A 65 kg humanoid robot is displayed on a floor stand. This part is the upright between the stand's foot flange and the flange under the robot's pelvis.

- The two flanges face each other 812 mm apart, both level. Heights below count from the lower one.
- Worst load: a visitor pushes with 200 N at 1,282 mm while the robot holds weights forward. This makes 360 N m of bending at the lower end, in any direction.
- The robot's thighs stand 90 mm apart; the upright passes between them.
- Two M4 button screws, which carry no load, sit on opposite sides, facing the thighs, at 572 mm.
- Dry rooms, in full view.
- 50 a year.

The upright is a plain beam that may be pushed from any side, so I want equal strength both ways and flat faces to weld to. Square tube gives both and only has to be sawn to 812 mm.

I take 40 × 40 × 3 mm in S235, with 5 mm outer corners. Its section modulus is about 4,760 mm³, so 360 N m square to a face gives 76 MPa, a third of yield. Across the corners the modulus is only about 3,630 mm³, and the same load gives 99 MPa, 42% of yield, which still holds well. A 30 mm tube of the same wall would see nearly twice that and sway about two and a half times as far, which visitors would notice. At 40 mm there is still 25 mm of air to each thigh.

The two M4 threads are tapped straight through the 3 mm walls in a jig. That is about four turns, enough for button screws that carry nothing.

The model, in FreeCAD:

```python
"""Post. z = 0 is the floor, 18 mm below the post's lower end; its centre line stands at x = 0, y = 62."""

import FreeCAD as App
import Part
from FreeCAD import Vector

PLATE_T = 10
X = Vector(1, 0, 0)
POST, POST_WALL, POST_R, POST_Y, POST_TOP, FLANGE_PLATE = 40, 3, 5, 62, 838, 8
POST_SIDE_SCREWS = (590, 4)  # height; thread


def rounded_bar(width, radius):
    """An upright square bar on the post's centre line, with rounded corners."""
    length = POST_TOP - PLATE_T - 2 * FLANGE_PLATE
    corner = Vector(-width / 2, POST_Y - width / 2, PLATE_T + FLANGE_PLATE)
    bar = Part.makeBox(width, width, length, corner)
    upright = [e for e in bar.Edges if e.BoundBox.ZLength > length / 2]
    return bar.makeFillet(radius, upright)


def make_post():
    post = rounded_bar(POST, POST_R).cut(rounded_bar(POST - 2 * POST_WALL, POST_R - POST_WALL))
    z, m = POST_SIDE_SCREWS
    # one drill through both side walls
    drill = Part.makeCylinder(m / 2, POST + 2, Vector(-POST / 2 - 1, POST_Y, z), X)
    return post.cut(drill)


result = make_post()
Part.show(result)
```
